Two spring plungers, side by side, keep a lift's chains tight. A proximity switch over each must notice when its plunger moves too far. Design the holder for both switches.

- It mounts on a steel block, 175 mm long and 30 mm thick, with a flat top. Datum: the block's front face, top and free end.
- Switch axes are vertical, 98 mm in front of the face, and 32 and 127 mm from the free end.
- Each switch is an M18 × 1 barrel held by two nuts, 24 mm across flats and 4 mm thick.
- The plungers' round flanges reach to 12 mm below the block's top. The switches' sensing faces must sit 5 mm above them.
- The flanges slide 21 mm to and fro underneath and must touch nothing.
- The only load is the switches' weight, some 65 g each. 60 pieces a year.

A flat plate laid on top of the block reaches both switch positions without a bend. Its underside is then 12 mm above the flanges. The lower nut takes 4 mm of that, and the barrel reaches 7 mm down to leave the 5 mm gap, so the nut stays clear of the moving flange.

The plate is laser-cut S235, 145 × 133 mm and 5 mm thick. It laps the block by 15 mm, enough for a weld, and stands out 118 mm in front. With 130 g on it, 5 mm steel does not sag noticeably.

The holes are 18.3 mm, plain, because the two nuts clamp the barrel and set its height. They lie 20 mm from the front edge, so a nut, 28 mm over its corners, rests fully on steel. One plate for both switches keeps them 95 mm apart without measuring.

CAD program (CadQuery, mm):

```python
"""Switch plate. Its origin is the middle of its underside: level with the block's top, 51.5 in front of the block's face and 82.5 from its free end.
+x points away from the free end, +y toward the block."""

import cadquery as cq

POST_WALL = 6
BEAM_W = 80
SENSOR_M = 18
WIDTH = 1570
X_POST = WIDTH / 2
X_NEST = X_POST - POST_WALL  # the inner faces of the posts
PLATE_T = 8
X_WALL = X_NEST - BEAM_W  # the side plates' outer face
X_PLATE = X_WALL - PLATE_T
BASE_STILES = (480, 1400)
SWING_OUT = 58
ROD_PIN_L = 20
ROD_OUT = SWING_OUT - ROD_PIN_L / 2
JACK_LUG_H = 30
JACK_LUG_RIM = 32
SPRING_SET = 90
PLUNGER_FLANGE_T = 10
SWITCH_AHEAD = 3
Y_JACK = BASE_STILES[0] - JACK_LUG_H / 2  # the lug's front face; a stile backs it
Y_PLUNGER = Y_JACK - SPRING_SET - PLUNGER_FLANGE_T
Y_SWITCH = Y_PLUNGER + PLUNGER_FLANGE_T / 2 - SWITCH_AHEAD
X_INNER, X_OUTER = 500, 595
HANGER_T = 5
JACK_LUG_L = X_PLATE - X_INNER - ROD_OUT + JACK_LUG_RIM

low = cq.Vector(X_PLATE - JACK_LUG_L + 10, Y_SWITCH - 20)
high = cq.Vector(X_PLATE - 20, BASE_STILES[0])
middle = (low + high) / 2
w, h = high.x - low.x, high.y - low.y
holes = [(x + ROD_OUT - middle.x, Y_SWITCH - middle.y) for x in (X_INNER, X_OUTER)]

result = (
    cq.Workplane("XY")
    .rect(w, h)
    .extrude(HANGER_T)
    .edges("|Z")
    .fillet(3)
    .faces(">Z")
    .workplane()
    .pushPoints(holes)
    .hole(SENSOR_M + 0.3)
)
```
